Design the top closure of a pocket pH meter, which the owner opens to change cells with one common tool. Heights in mm from the housing's rim; the display faces front.
- Housing: 39 × 24.6 outside, 35.4 × 21.0 inside. A soft 1.5 cord seals against the inner wall.
- Chassis: two bosses, 5.8 across with M2 inserts, 14.2 either side of centre, tops at −4. M2 × 20 screws, 5 mm washers and 2 × 1 O-rings are available.
- Two AAA cells, up to 10.5 across, 6.2 either side and 2.7 behind centre, tops at 10.9.
- A bridge plate, 20 × 11 × 0.3 with 0.5 dimples, joins them. Its 2.2 holes lie 1.8 either side and 3.8 in front of centre.
- Load: springs 7 N at all times, warm air up to 7 N more.
- It must not close back to front.
- A film runs up the front as a 10 wide band, then widens over the top to 1.3 from its edge, clear of the screws.
- IP57; 30,000 a year.

The springs' 7 N never stops, and ABS snap hooks would creep under it. Warm air brings the load to 7 + 7 = 14 N. Two screws take 7 N each instead, through columns that stand on the chassis bosses. The rim stops 0.2 mm above the housing, so the columns seat first.

The cap is injection moulded in ABS. Its spigot has a 2 mm wide groove that leaves the cord about 1.13 mm, a squeeze of about a quarter. The wall is 3.9 mm thick so that about 1 mm remains behind the groove. Under each washer, a pocket squeezes the screw's O-ring from 1 to 0.8 mm.

The ceiling is at 10.9 + 0.5 + 0.3 = 11.7 mm, with two 2 mm studs headed over the bridge. Two ribs reach down in front of the cells. With the cap turned round they land on the cells, and it stands about 15 mm high. Raised beads border the film on the front.

The model, in build123d:

```python
"""Battery cap."""

from math import radians, sqrt, tan
from build123d import *

TOP_H = 14.7
WIDTH = 39
DEPTH = 24.6
TOP_W = 38.8
TOP_R = 1
CROWN_R, SIDE_R, CORNER_R = 110, 30, 7  # arcs of the cross-section
CAP_LEAN, DRAFT = 1.5, 0.6  # degrees: taper of the screw columns, and draft of spigot, room and ribs
BODY_WALL = 1.8
INSIDE_R = 0.6
LEAD_IN = 0.4
PLAY = 0.1
BAND_W = 10
BEAD_W = 1
BEAD_H = 0.35
BEAD_R = 0.35
BEAD_CURL = 1.3
RECESS = 0.2
TOP_MARGIN = 1.3
PLUG_H = 4
TOP_WALL = 3.9
CEILING = 11.7
CELL_LEAD = 0.6
KEY_RIB_T, KEY_RIB_Y, GATE_D, GATE_DEPTH = 1.6, 5.7, 4, 0.4
RIM_GAP = 0.2  # the upper seam: the battery cap seats on the carrier, just clear of the body
CAP_SCREW_X = 14.2
CAP_SCREW_SEAT = 12.6
COLUMN_D = 5.8
WASHER_D = 5
SCREW_GLAND = 0.8
SCREW_POCKET = 1.4
CAP_GLAND = 1.15
CAP_GROOVE_W = 2
CELL_X = 6.2
STRIP = 0.3
STUD_D = 2
STUD_X = 1.8
STUD_Y = -3.8
SCREW_D = 2
CLEAR_D = 2.3
SLOPE = tan(radians(DRAFT))
SEAT = DEPTH / 2 - RECESS
DOWN = (Align.CENTER, Align.CENTER, Align.MAX)
FROM_BASE = (Align.CENTER, Align.MIN)


def section(width, depth=DEPTH, inset=0):
    """The housing's cross-section: crowned front and back, bowed sides, round corners."""
    crown, side, x, y = CROWN_R - inset, SIDE_R - inset, 0, 0
    for _ in range(12):
        x = width / 2 - SIDE_R + sqrt(side**2 - y**2)
        y = depth / 2 - CROWN_R + sqrt(crown**2 - x**2)
    corners = [(x, y), (x, -y), (-x, -y), (-x, y), (x, y)]
    with BuildSketch() as oval:
        with BuildLine():
            for start, end, radius in zip(corners, corners[1:], [side, crown] * 2):
                RadiusArc(start, end, radius)
        make_face()
        fillet(oval.vertices(), CORNER_R - inset)
    return oval.sketch


def lofted(rows):
    """A solid through sections (z, width, depth, inset)."""
    with BuildPart() as form:
        for z, *sizes in rows:
            with BuildSketch(Plane.XY.offset(z)):
                add(section(*sizes))
        loft()
    return form.part


def turned(*profile):
    """A solid of revolution through points (r, z)."""
    with BuildPart() as form:
        with BuildSketch(Plane.XZ):
            Polygon(*profile, align=None)
        revolve(axis=Axis.Z)
    return form.part


def screw_bays():
    """Two U shapes that reach in from the sides and round the cap screws."""
    with BuildSketch() as bays, GridLocations(2 * (CAP_SCREW_X + COLUMN_D), 0, 2, 1):
        SlotOverall(3 * COLUMN_D, COLUMN_D)
    return bays.sketch


def top_outline():
    with BuildSketch() as outline:
        add(section(TOP_W, DEPTH, TOP_MARGIN))
        add(screw_bays(), mode=Mode.SUBTRACT)
    return outline.sketch


def top_layer(thickness, play=0):
    """The band up the battery cap's front, over its edge and out over its top."""
    with BuildPart() as layer:
        with BuildSketch(Plane.YZ):
            for grow, mode in ((thickness, Mode.ADD), (0, Mode.SUBTRACT)):
                RectangleRounded(2 * (SEAT + grow), 2 * (TOP_H + grow), TOP_R + grow, mode=mode)
            with Locations((0, RIM_GAP)):
                Rectangle(DEPTH, DEPTH, align=(Align.MAX, Align.MIN), mode=Mode.INTERSECT)
        extrude(amount=BAND_W / 2 - play, both=True)
        with BuildSketch(Plane.XY.offset(TOP_H)):
            add(top_outline())
        extrude(amount=thickness)
    return layer.part


def screw_way():
    """A cap screw's hole, with the pocket for its seal and the counterbore for washer and head."""
    clear, pocket, floor = CLEAR_D / 2, SCREW_D / 2 + SCREW_GLAND, CAP_SCREW_SEAT - SCREW_POCKET
    return turned((0, -PLUG_H), (clear + 0.1, -PLUG_H), (clear, PLUG_H), (clear + 0.1, floor), (pocket, floor), (pocket, CAP_SCREW_SEAT),
                  (WASHER_D / 2 + 0.15, CAP_SCREW_SEAT), (WASHER_D / 2 + 0.2, TOP_H), (0, TOP_H))


staked = True

curl_x, curl_z = BAND_W / 2 + 2 * BEAD_W, TOP_H - BEAD_CURL
with BuildPart() as bead:
    with BuildSketch(Plane.XZ.offset(DEPTH / 2 + BEAD_H)):
        with Locations((curl_x, curl_z)):
            Circle(2 * BEAD_W)
            Circle(BEAD_W, mode=Mode.SUBTRACT)
            Rectangle(3, 3, align=(Align.MAX, Align.MIN), mode=Mode.INTERSECT)
        with Locations(((BAND_W + BEAD_W) / 2, 0)):
            Rectangle(BEAD_W, curl_z, align=FROM_BASE)
    extrude(amount=-BEAD_H - TOP_R)
    fillet([e for e in bead.faces().sort_by(Axis.Y)[0].edges() if e.length > 1.1 * BEAD_W], BEAD_R)
    split(bisect_by=Plane.XY.offset(TOP_H - 0.05), keep=Keep.BOTTOM)
    mirror(about=Plane.YZ)
with BuildPart() as cap:
    add(lofted([(0, WIDTH), (TOP_H, TOP_W)]))
    fillet(cap.faces().sort_by(Axis.Z)[-1].edges(), TOP_R)
    add(bead.part)
    split(bisect_by=Plane.XY.offset(RIM_GAP))
    # spigot with its seal groove
    add(lofted([(z, WIDTH, DEPTH, BODY_WALL + PLAY - z * SLOPE) for z in (-PLUG_H, RIM_GAP)]))
    chamfer(cap.faces().sort_by(Axis.Z)[0].edges(), LEAD_IN)
    with BuildSketch(Plane.XY.offset(-PLUG_H / 2)):
        add(section(WIDTH))
        add(section(WIDTH, DEPTH, BODY_WALL + CAP_GLAND), mode=Mode.SUBTRACT)
    extrude(amount=CAP_GROOVE_W / 2, both=True, mode=Mode.SUBTRACT)
    with BuildPart(mode=Mode.SUBTRACT) as room:
        add(lofted([(z, WIDTH, DEPTH, TOP_WALL + (z + PLUG_H) * SLOPE) for z in (-PLUG_H, CEILING)]))
        fillet(room.faces().sort_by(Axis.Z)[-1].edges(), INSIDE_R)
        add(lofted([(z - PLUG_H, WIDTH, DEPTH, TOP_WALL - CELL_LEAD + z) for z in (0, 2 * CELL_LEAD)]))
        # key ribs: they land on the cells if the cap is offered back to front
        with BuildSketch(Plane.XY.offset(CEILING)), Locations((-CELL_X, -KEY_RIB_Y), (CELL_X, -KEY_RIB_Y)):
            Rectangle(KEY_RIB_T, TOP_WALL, align=(Align.CENTER, Align.MAX))
        extrude(amount=-CEILING - PLUG_H, taper=DRAFT, mode=Mode.SUBTRACT)
        # columns that the screws clamp onto the carrier
        with BuildSketch(Plane.XY.offset(CEILING)):
            add(screw_bays())
        extrude(amount=-CEILING - PLUG_H, taper=CAP_LEAN, mode=Mode.SUBTRACT)
    with GridLocations(2 * CAP_SCREW_X, 0, 2, 1):
        add(screw_way(), mode=Mode.SUBTRACT)
    # studs that are staked over the bridge
    with Locations((-STUD_X, STUD_Y, CEILING), (STUD_X, STUD_Y, CEILING)):
        Cylinder(STUD_D / 2, STRIP if staked else STRIP + 1.8, align=DOWN)
        if staked:
            with Locations((0, 0, -STRIP)):
                Cylinder(0.75 * STUD_D, 0.8, align=DOWN)
    # the inlay's seat, and a dimple under it for the gate scar
    add(top_layer(1), mode=Mode.SUBTRACT)
    with Locations((0, 0, TOP_H)):
        Cone(GATE_D / 2 - GATE_DEPTH, GATE_D / 2, GATE_DEPTH, align=DOWN, mode=Mode.SUBTRACT)

result = cap.part
```
